This is the front half of an angled aerial plug's housing; it holds the plug's metal sleeve and closes a cover that contains the wiring. With the sleeve's axis and the joint with the cover as datum, the cover is 17 mm wide, rounded about the axis at one end and cut off 18.5 mm from it at the other, where a flat lead, 5 x 2.5 mm, enters through a notch in the cover. The sleeve has a 12.8 mm flange whose front lies 3 mm from the joint, then a 9.9 mm knurl 2.5 mm long, and is pulled from its socket with up to 40 N; two 2.2 x 6.5 mm screws with 4.2 x 1.8 mm heads go into the cover at 14.5 and 9 mm from the axis towards the lead, 5 mm to either side. Indoor use, 30,000 a year.

An insulating housing with many small details is best injection moulded, here in ABS with 1.5 mm walls and 1° of draft.

The shell is an open box 4.5 mm high that follows the cover's outline. A round nose adds 1.5 mm, so the sleeve's hole is 3 mm long and holds the whole knurl. The hole is 9.8 mm wide, and the knurl bites 0.05 mm a side. The flange rests against the inside of the wall and takes the pull: 40 N on about 53 mm² is under 1 MPa.

Each screw head sinks into a 3 mm deep recess and clamps 1.5 mm of plastic. Behind the lead's entry, a rib 1.2 mm thick reaches 1.5 mm past the joint into the cover. It bends the lead, so a tug does not go straight to the solder.

The model, in FreeCAD:

```python
"""Plug shell."""

import math

import FreeCAD as App
import Part
from FreeCAD import Vector

DRAFT = 1
PLUG_L, PLUG_W, PLUG_R = 27, 17, 1.5
PLUG_END = PLUG_W / 2 - PLUG_L
NOSE_D, NOSE_H = 12.5, 1.5
PLUG_SCREWS = [(-14.5, 5), (-9, -5)]
SHELL_H = 4.5
PLUG_WALL = 1.5
PLUG_SCREW_D = 2.2
PLUG_HEAD_D = 4.2
PLUG_GRIP = 1.5
KNURL_D = 9.9
KNURL_BITE = 0.1
RIB_T = 1.2
SNUB_AT = PLUG_END + 4.6
SNUB_H = 1.5
CORE_D = 2.5
NOTCH_W = 2 * CORE_D - 0.2


def line(*points):
    return Part.makePolygon([Vector(x, y, 0) for x, y in points]).Edges


def arc(*points):
    return [Part.Arc(*[Vector(x, y, 0) for x, y in points]).toShape()]


def plug_outline(inset=0):
    end, r = PLUG_END + inset, PLUG_W / 2 - inset
    f = PLUG_R - inset
    k = f * (1 - math.sqrt(0.5))
    return Part.Wire(
        arc((0, -r), (r, 0), (0, r))
        + line((0, r), (end + f, r))
        + arc((end + f, r), (end + k, r - k), (end, r - f))
        + line((end, r - f), (end, f - r))
        + arc((end, f - r), (end + k, k - r), (end + f, -r))
        + line((end + f, -r), (0, -r))
    )


def cavity_outline(boss, inset=0):
    (x1, y1), (x2, y2) = PLUG_SCREWS
    end, r = PLUG_END + PLUG_WALL + inset, PLUG_W / 2 - PLUG_WALL - inset
    b = boss / 2 + inset
    k = b * math.sqrt(0.5)
    return Part.Wire(
        arc((0, -r), (r, 0), (0, r))
        + line((0, r), (x1 + b, r), (x1 + b, y1))
        + arc((x1 + b, y1), (x1 + k, y1 - k), (x1, y1 - b))
        + line((x1, y1 - b), (end, y1 - b), (end, -r), (x2 - b, -r), (x2 - b, y2))
        + arc((x2 - b, y2), (x2, y2 + b), (x2 + b, y2))
        + line((x2 + b, y2), (x2 + b, -r), (0, -r))
    )


def rib_outline(inset=0):
    x, y = RIB_T / 2 - inset, NOTCH_W / 2 - inset
    return Part.Wire(line((-x, -y), (x, -y), (x, y), (-x, y), (-x, -y)))


def drafted(outline, height):
    """A solid on z = 0 that narrows upwards by the draft angle."""
    top = outline(height * math.tan(math.radians(DRAFT)))
    top.translate(Vector(0, 0, height))
    return Part.makeLoft([outline(0), top], True, True)


def fillet_top(solid, height, radius):
    edges = [e for e in solid.Edges if all(abs(v.Z - height) < 1e-4 for v in e.Vertexes)]
    return solid.makeFillet(radius, edges)


def plug_half(height, boss):
    """An open box on z = 0, with a boss for each screw: one in the corner, one on the side wall."""
    half = fillet_top(drafted(plug_outline, height), height, 1)
    depth = height - PLUG_WALL
    pocket = drafted(lambda inset: cavity_outline(boss, inset), depth)
    return half.cut(fillet_top(pocket, depth, PLUG_WALL / 3))


nose = Part.makeCone(NOSE_D / 2, NOSE_D / 2 - 0.5, NOSE_H, Vector(0, 0, SHELL_H))
bore = Part.makeCylinder(
    (KNURL_D - KNURL_BITE) / 2, 2 * PLUG_WALL, Vector(0, 0, SHELL_H - PLUG_WALL)
)
# bends the lead down behind its notch
rib = drafted(rib_outline, SHELL_H + SNUB_H - PLUG_WALL)
rib.rotate(Vector(0, 0, 0), Vector(1, 0, 0), 180)
rib.translate(Vector(SNUB_AT, 0, SHELL_H - PLUG_WALL))

shell = plug_half(SHELL_H, PLUG_HEAD_D + 2).fuse(nose).cut(bore).fuse(rib)
for x, y in PLUG_SCREWS:
    shell = shell.cut(Part.makeCylinder((PLUG_SCREW_D + 0.2) / 2, SHELL_H + 2, Vector(x, y, -1)))
    shell = shell.cut(
        Part.makeCylinder((PLUG_HEAD_D + 0.2) / 2, SHELL_H - PLUG_GRIP, Vector(x, y, PLUG_GRIP))
    )

result = shell.removeSplitter()
Part.show(result)
```
